- First reduction wheel behind an induction motor in a home treadmill; it must run quietly.
- Datum: wheel axis, z from the gearbox's front face toward the motor, mm.
- Motor pinion: steel, 10 teeth, normal module 0.8, 20°, right-hand helix 15°, shift +0.4; 20.7 away, z -16 to -5. Ratio 4:1.
- On the wheel's own axis: a steel pinion, 15 straight teeth, module 1, 17.6 across the tips, z -24.4 to -6.6. The wheel drives it and must not slip.
- Neighbours 30 away: a pinion 22 across from z -18.2 forward, and a wheel 46.4 across behind z -18.2.
- Motor torque 0.23 N m, 0.36 at stall; pinion speed up to 1,765 rpm, one minute in ten.
- Greased. 50,000 a year.

Quiet running at motor speed points to plastic teeth against the steel pinion, with a helix to smooth the mesh. The load allows it: 0.36 N m / 4.14 mm = 87 N at stall. I choose acetal.

The blank is moulded straight onto the steel pinion. Its teeth key the wheel against turning, so no torque hangs on a press fit. Being straight, they don't hold it lengthwise, where the helix pushes with 87 N × tan 15° = 23 N at stall; there the acetal's shrinkage grips the steel. At a friction of 0.1 that takes 23 N / (0.1 × 2π × 1.8 mm × 7.9 mm) = 2.6 MPa of hoop tension in the hub. Acetal shrinks about 2% in the mould, and held back by the steel it keeps several times that tension, even after years of creep. The 40 left-hand helical teeth are then hobbed, true to the pinion's own axis, with a shift of -0.4.

The wheel is 34.1 mm across and 7.9 mm wide. It clears the pinion beside it by 1.9 mm and the wheel behind it by 3.7 mm. Recesses from both faces leave a 3 mm web between hub and rim, which avoids a thick section that would shrink unevenly. The hub has 1.8 mm of plastic over the steel tips.

The part in FreeCAD (millimetres):

```python
"""First wheel."""

import math
import FreeCAD as App
import Part
from FreeCAD import Vector

HELIX = 15
FIRST_WHEEL = (0.8, 40, -0.4)
FIRST_PINION = (1, 15, 0.3)
BACKLASH = 0.06                         # off each gear's tooth
GEAR_FRONT = -6.6
FIRST_WHEEL_BACK = -14.5
tan = lambda degrees: math.tan(math.radians(degrees))


def polar(r, angle):
    return Vector(r * math.cos(math.radians(angle)), r * math.sin(math.radians(angle)), 0)


def pitch_r(gear, helix=0):
    return gear[0] * gear[1] / 2 / math.cos(math.radians(helix))


def tip_r(gear, helix=0):
    return pitch_r(gear, helix) + gear[0] * (1 + gear[2])


def gear_outline(gear, helix=0):
    """Involute teeth of 20 degrees, laid out in arcs, with round roots; one tooth points along x."""
    module, teeth, shift = gear
    pitch, tip = pitch_r(gear, helix), tip_r(gear, helix)
    root, pressure = tip - 2.25 * module, math.atan(tan(20) / math.cos(math.radians(helix)))
    base, foot = pitch * math.cos(pressure), root + 0.25 * module
    involute = lambda a: math.tan(a) - a
    half = (math.pi / 2 + 2 * shift * tan(20)) / teeth - BACKLASH / (2 * pitch) + involute(pressure)
    flank = lambda r: math.degrees(half - involute(math.acos(min(base / r, 1))))
    stretches = [(foot, (foot + pitch) / 2, pitch), (pitch, (pitch + tip) / 2, tip)] if teeth < 20 else [(foot, (foot + tip) / 2, tip)]
    step, edges = 360 / teeth, []
    for a in (k * step for k in range(teeth)):
        arcs = [
            *[Part.Arc(*[polar(r, a - flank(r)) for r in radii]) for radii in stretches],
            Part.Arc(polar(tip, a - flank(tip)), polar(tip, a), polar(tip, a + flank(tip))),
            *[Part.Arc(*[polar(r, a + flank(r)) for r in reversed(radii)]) for radii in reversed(stretches)],
            Part.Arc(polar(foot, a + flank(foot)), polar(root, a + step / 2), polar(foot, a + step - flank(foot))),
        ]
        edges += [arc.toShape() for arc in arcs]
    return Part.Wire(edges)


def prism(plan, z0, z1):
    return Part.Face(plan).extrude(Vector(0, 0, z1 - z0)).translated(Vector(0, 0, z0))


def helical(gear, z0, z1, left_hand):
    """Sweeps the teeth straight up while a helix turns them."""
    width, radius = z1 - z0, pitch_r(gear, HELIX)
    spine = Part.makePolygon([Vector(0, 0, 0), Vector(0, 0, width)])
    helix = Part.Wire(Part.makeHelix(2 * math.pi * radius / tan(HELIX), width, radius, 0, left_hand).Edges)
    sweep = Part.BRepOffsetAPI.MakePipeShell(spine)
    sweep.setAuxiliarySpine(helix, True, 0)
    sweep.add(gear_outline(gear, HELIX))
    sweep.build()
    sweep.makeSolid()
    return sweep.shape().translated(Vector(0, 0, z0))


def first_wheel_recesses():
    """Cores the wheel out from both sides, and leaves room for the pinion, whose teeth it is moulded round and keyed by."""
    rim, hub, middle = tip_r(FIRST_WHEEL, HELIX) - 3.7, tip_r(FIRST_PINION) + 1.8, (GEAR_FRONT + FIRST_WHEEL_BACK) / 2
    recesses = []
    for face, floor in ((GEAR_FRONT, middle + 1.5), (FIRST_WHEEL_BACK, middle - 1.5)):
        depth, centre, outward = abs(face - floor), Vector(0, 0, floor), Vector(0, 0, 1 if face > floor else -1)
        core = Part.makeCone(rim - 0.15, rim, depth, centre, outward).cut(
            Part.makeCone(hub + 0.15, hub, depth, centre, outward))
        floor_edges = [e for e in core.Edges if abs(e.CenterOfMass.z - floor) < 1e-3]
        recesses.append(core.makeFillet(0.6, floor_edges))
    recesses.append(prism(gear_outline(FIRST_PINION), FIRST_WHEEL_BACK, GEAR_FRONT))
    return recesses


def make_first_wheel():
    wheel = helical(FIRST_WHEEL, FIRST_WHEEL_BACK, GEAR_FRONT, True)
    for recess in first_wheel_recesses():
        wheel = wheel.cut(recess)
    return wheel


result = make_first_wheel()
Part.show(result)
```
